Meals in the front of a delivery robot's bin must be kept from what travels behind. Design the panel that parts them; it should come out for cleaning.

Datum: the middle of a 20 mm square cross bar's front face, x across, z up. The bar has two M4 threads at x ±120, z 0, with 9 mm flat heads standing 0.8 proud. Its top is at z 10, just under the bin's rim, and nothing may stand higher. A shelf lies below, with its upper face at z −100.5. The bin's walls are at x ±248.5.

Guests will pull at the lower edge, forward, with up to 100 N. It is wiped with disinfectant. 50 a year.

It hangs from two screws and is pulled at the far edge, so bending at the screws sets the thickness. 100 N × 94 mm is 9.4 N m. If only 60 mm round each screw works, less its 5 mm hole, 2 mm sheet sees 128 MPa against about 190 for 5052-H32. At 1.5 mm it would be near 230, and the panel would stay bent.

That is for a pull at the middle, which both screws share. In line with one screw, nearly all of the 9.4 N m falls on that screw's 55 mm: up to 256 MPa in 2 mm sheet, so the panel would stay bent. A pull at the panel's end, 75 mm further out, levers against the other screw and puts up to 315/240 of that on the near one: 12.3 N m, or 336 MPa. So it is made of 3 mm sheet, which sees 150 MPa at most.

The panel is 104 high, from the bar's top to 6.5 mm above the shelf: too low a gap for a meal box, and enough that it never rubs. It is 390 wide, which leaves about 53 mm at each wall.

The lower edge is folded forward 15 mm. That stiffens the free edge along its length. One laser-cut blank with one fold needs no tool of its own. Edges are brushed first, then it is powder coated white. The lip's corners point at the guests' hands, and square ones would jab them: all four corners are rounded to 5 mm in the blank.

The model, in CadQuery:

```python
"""Divider. Its back lies on y = 0, which is 0.8 in front of the bar's face, with its screws at z = 0. Forward is -y."""

import cadquery as cq

CLEAR = {3: 3.4, 4: 4.5, 5: 5.5, 6: 6.6}
EDGE_BREAK = 0.3
TUBE = 20
DIVIDER_W, DIVIDER_H, DIVIDER_T, DIVIDER_LIP, DIVIDER_SCREWS = 390, 104, 3, 15, (-120, 120)
DIVIDER_CORNER = 5  # two of the corners point at the guests' hands

top = TUBE / 2
bottom = top - DIVIDER_H
bend = 2 * DIVIDER_T  # outside radius; the inside radius is one thickness

divider = (
    cq.Workplane("YZ")
    .moveTo(-DIVIDER_LIP, bottom)
    .lineTo(-bend, bottom)
    .tangentArcPoint((0, bottom + bend), relative=False)
    .lineTo(0, top)
    .lineTo(-DIVIDER_T, top)
    .lineTo(-DIVIDER_T, bottom + bend)
    .tangentArcPoint((-bend, bottom + DIVIDER_T), relative=False)
    .lineTo(-DIVIDER_LIP, bottom + DIVIDER_T)
    .close()
    .extrude(DIVIDER_W / 2, both=True)
)
divider = (
    divider.edges()
    .filter(lambda e: abs(e.Length() - DIVIDER_T) < 0.01)
    .fillet(DIVIDER_CORNER)  # the chamfer runs on round these
)
divider = (
    divider.faces("<X or >X or <Y or >Z")
    .edges()
    .filter(lambda e: abs(e.Length() - DIVIDER_T) > 0.01)
    .chamfer(EDGE_BREAK)
)

screw_holes = (
    cq.Workplane("XZ", origin=(0, 1, 0))
    .pushPoints([(x, 0) for x in DIVIDER_SCREWS])
    .circle(CLEAR[4] / 2 + 0.25)
    .extrude(DIVIDER_T + 2)
)

result = divider.cut(screw_holes)
```
